Under each corner of a wheeled machine stand, one part must take both a levelling foot and a castor. Datum: the leg's centre; x points outward to the side, y outward to the front or rear.

- Above it, welded on: the leg, 40 mm square tube with 2 mm wall, and a 40 mm wide closed tube running from the leg along -y, centred on x = 0.
- Foot: M12 stem at the datum; its nut sits on top, inside the leg.
- Castor: centre at x = -15, y = -105; four M6 holes, 38 apart in x and 70 in y; top plate 54 x 86 and 2 thick; wheel trails by 22.
- Castor load 320 N, foot load 450 N.
- Nothing may stand out beyond the leg's outer faces.
- Two corners are mirror images of the other two; 800 pieces a year.

Two of the castor's screws, at x = 4, come up under the closed tube, where no nut can be reached. So the plate itself must hold the thread. I choose 6.35 mm S235: an M6 x 8 screw through the castor's 2 mm plate engages 6 mm and still stops short of the tube.

The outline is 70 x 175 mm, flush with the leg's two outer faces and 15 to 16 mm beyond the outermost screws. With the wheel trailing inward, the load acts 17 mm outside the tube's edge: 320·17 = 5,440 N·mm over 86 mm of width, about 9 MPa.

It is laser cut, with a 13 mm clearance hole for the foot. The threads go right through and both faces are alike, so turning the plate over gives the opposite hand and there is only one piece to stock.

The model, in CadQuery:

```python
"""Corner plate. Takes a foot, at the origin, and a castor. Turned over, it serves the opposite hand."""

import cadquery as cq

CLEAR = {3: 3.4, 4: 4.5, 5: 5.5, 6: 6.6, 8: 9, 12: 13}
PLATE = 6.35
STAND = 730
TUBE = 40
TUBE_R = 3
LEG_AT = (STAND - TUBE) / 2
CORNER_PLATE = (70, 175)
CASTOR_AT = (330, 240)
CASTOR_HOLES = (19, 35)

plate = (
    cq.Workplane("XY")
    .box(*CORNER_PLATE, PLATE)
    .edges("|Z")
    .fillet(TUBE_R)
    .translate(tuple((TUBE - v) / 2 for v in CORNER_PLATE) + (0,))
    .faces(">Z")
    .workplane(origin=(0, 0, 0))
    .hole(CLEAR[12])
    .faces(">Z")
    .workplane(origin=(CASTOR_AT[0] - LEG_AT, CASTOR_AT[1] - LEG_AT, 0))
    .rarray(2 * CASTOR_HOLES[0], 2 * CASTOR_HOLES[1], 2, 2)
    .hole(6)
)

result = plate
```
